Each jaw of a parallel gripper needs a bracket between its linear guides and its long finger. There are two per gripper, so 80 a year.

Datum: tool axis, z out from the flange, x the way the jaw moves. Two guide blocks have their tops at z 76, centred at x 320, y ±58. Each has four M8 threads, 45 mm apart in x and 57 in y. The finger's flat inner face stands upright at x 385, up to 198 mm wide at its root. The jaw runs between two side plates, whose inner faces stand at y ±102. A 20 mm square toothed rack runs along x, centred at z 106, y 28, and ends at x 331. It meshes with a pinion on the tool axis, where a roller behind the rack takes the teeth's side thrust. It drives the jaw with 1.35 kN and must not shift.

The finger grips at z 462 with the same 1.35 kN and carries half of a 155 kg load there. Every kilogram saved can be lifted as payload. Expect dripping coolant.

The clamping force acts 386 mm above the guides, so the bracket sees about 520 Nm trying to lean the finger outward. An L-shape answers that: a 20 mm floor on the guide blocks and a wall 30 mm thick and 74 mm high behind the finger. It is sawn from 6061-T6 bar and stepped on the mill, and weighs about 2 kg.

Six M10 threads in the wall hold the finger, in two rows 46 mm apart. The moment puts about 11 kN on a row of three, under 4 kN a screw.

The floor's 20 mm brings its top to z 96, where the rack lies at the right height. Two M6 threads and a 6 mm dowel hole fix it; the dowel keeps the two jaws in step. The guide blocks' eight screws are sunk flush into the floor, because the rack lies across one of them and is fitted afterwards.

The model, in CadQuery:

```python
"""Jaw slide."""

import math
import cadquery as cq

GRIPPER_Y = 102
ADAPTER_T = 20
BACK_T = 20
GRIPPER_RAIL_AT, SLIDE_X = (265, 58), 320
JAW_X = 385
SLIDE_T, SLIDE_WALL = 20, 30

BLOCK_TOP, BLOCK_HOLES = 36, (57, 45)  # size 25 guide
BACK_Z = ADAPTER_T + BACK_T
SLIDE_Z = BACK_Z + BLOCK_TOP
SLIDE_TOP = SLIDE_Z + SLIDE_T
SLIDE_SCREW_GRIP = 11
JAW_RACK_X = 48 * math.pi  # 24 pitches from the pinion
JAW_RACK_Y = 30.5


def both(size):
    return (-size, size)


def tap(m, pitch, depth):
    """Tapped holes: blind with the tap drill's run beyond the thread."""
    r, core, end = m / 2, (m - pitch) / 2, depth + 2 * pitch
    blind = [(0, 0), (r, 0), (r, -depth), (core, -depth), (core, -end), (0, -end - core * math.tan(math.radians(20)))]
    tool = cq.Workplane("XZ").polyline(blind).close().revolve(360, (0, 0, 0), (0, 1, 0)).val()
    return lambda place: tool.moved(place)


SLIDE_SCREWS = [
    (SLIDE_X + x, rail_y + y)
    for rail_y in both(GRIPPER_RAIL_AT[1])
    for x in both(BLOCK_HOLES[1] / 2)
    for y in both(BLOCK_HOLES[0] / 2)
]
JAW_SCREWS = [(y, z) for y in (-70, 0, 70) for z in (14, 60)]
JAW_RACK_SCREWS = [(JAW_RACK_X + x, JAW_RACK_Y) for x in (127, 162)]
JAW_RACK_DOWEL = (JAW_RACK_X + 162 + 11, JAW_RACK_Y)

# L-shaped body
slide = (
    cq.Workplane("XZ", origin=(0, 0, SLIDE_Z))
    .polyline([
        (SLIDE_X - 52, 0),
        (JAW_X, 0),
        (JAW_X, 74),
        (JAW_X - SLIDE_WALL, 74),
        (JAW_X - SLIDE_WALL, SLIDE_T),
        (SLIDE_X - 52, SLIDE_T),
    ])
    .close()
    .extrude(GRIPPER_Y - 3, both=True)
)

# M8 screws into the guide blocks, and the rack's dowel
top = cq.Workplane("XY", origin=(0, 0, SLIDE_TOP))
slide = (
    slide.copyWorkplane(top)
    .pushPoints(SLIDE_SCREWS)
    .cboreHole(9, 15, SLIDE_T - SLIDE_SCREW_GRIP)
    .copyWorkplane(top)
    .pushPoints([JAW_RACK_DOWEL])
    .hole(6)
)

# M10 threads for the jaw
slide = slide.cut(
    cq.Workplane("YZ", origin=(JAW_X, 0, SLIDE_Z))
    .pushPoints(JAW_SCREWS)
    .eachpoint(tap(10, 1.5, 21), useLocalCoordinates=True)
)

# M6 threads for the rack
slide = slide.cut(
    cq.Workplane("XY", origin=(0, 0, SLIDE_TOP))
    .pushPoints(JAW_RACK_SCREWS)
    .eachpoint(tap(6, 1, 12), useLocalCoordinates=True)
)

result = slide
```
